- Job: holds the plain-bearing bush at the free end of a tube mixer's rotor in a plastic tower wall.
- Datum: the wall's face toward the rotor. The wall is 3 mm thick, with a 14.2 mm hole and a flat 20.5 mm wide around it.
- Behind the wall sits an M14 x 1 nut, 2.5 thick, kept from turning by ribs. No tool reaches it.
- The bush has a body 10.8 across and 5 long, and a flange 14.5 across that rests on this part's front.
- Whenever the rotor is washed, the bush is pulled out and pushed back by feel.
- Load: 12 N across the axis; 10 N of thrust into the wall, 20 N during removal.
- Wiped with ethanol, splashed.
- 3,000 a year.

Since the nut can't be held with a tool, this part has to be turned from the rotor's side. Its 20 mm flange, 1.5 thick, has two 1.5 mm holes for a pin spanner. They lie 8.25 from the axis, just outside the bush's flange.

I turn it from C360 brass, which cuts quickly, and nickel-plate it against wet hands and ethanol. The M14 x 1 shank is 8 long: 3 mm for the wall, 2.5 for the nut, and some over. The 2 mm run-out behind the flange stays inside the wall, so the nut meets full thread.

The 11 mm bore gives the bush 0.2 mm of play, so it slides in by hand. A 1 mm countersink at the mouth catches the bush's nose when it is refitted blind.

CAD program (build123d, mm):

```python
"""Idler seat. z = 0 bears on the tower; the thread points to +z. It is screwed into its nut from the rotor's side."""

from build123d import *

CHAMFER = 0.5
SEAT_D, SEAT_T = 20, 1.5
SEAT_THREAD = 14
SEAT_L = 8
SEAT_BORE = 11
SEAT_LEAD = 1
SPANNER_D, SPANNER_HOLES = 1.5, [(0, -8.25), (0, 8.25)]  # for a pin spanner
UP = (Align.CENTER, Align.CENTER, Align.MIN)
DOWN = (Align.CENTER, Align.CENTER, Align.MAX)

with BuildPart() as seat:
    Cylinder(SEAT_D / 2, SEAT_T, align=DOWN)
    Cylinder(SEAT_THREAD / 2, SEAT_L, align=UP)
    ends = seat.edges().filter_by(GeomType.CIRCLE).group_by(Axis.Z)
    chamfer(ends[0] + ends[-1], CHAMFER)
    Hole(SEAT_BORE / 2)
    mouth, back = seat.edges(Select.LAST).filter_by(GeomType.CIRCLE).sort_by(Axis.Z)
    chamfer(mouth, SEAT_LEAD)
    chamfer(back, CHAMFER)
    with Locations(*SPANNER_HOLES):
        Cylinder(SPANNER_D / 2, SEAT_T, align=DOWN, mode=Mode.SUBTRACT)

result = seat.part
```
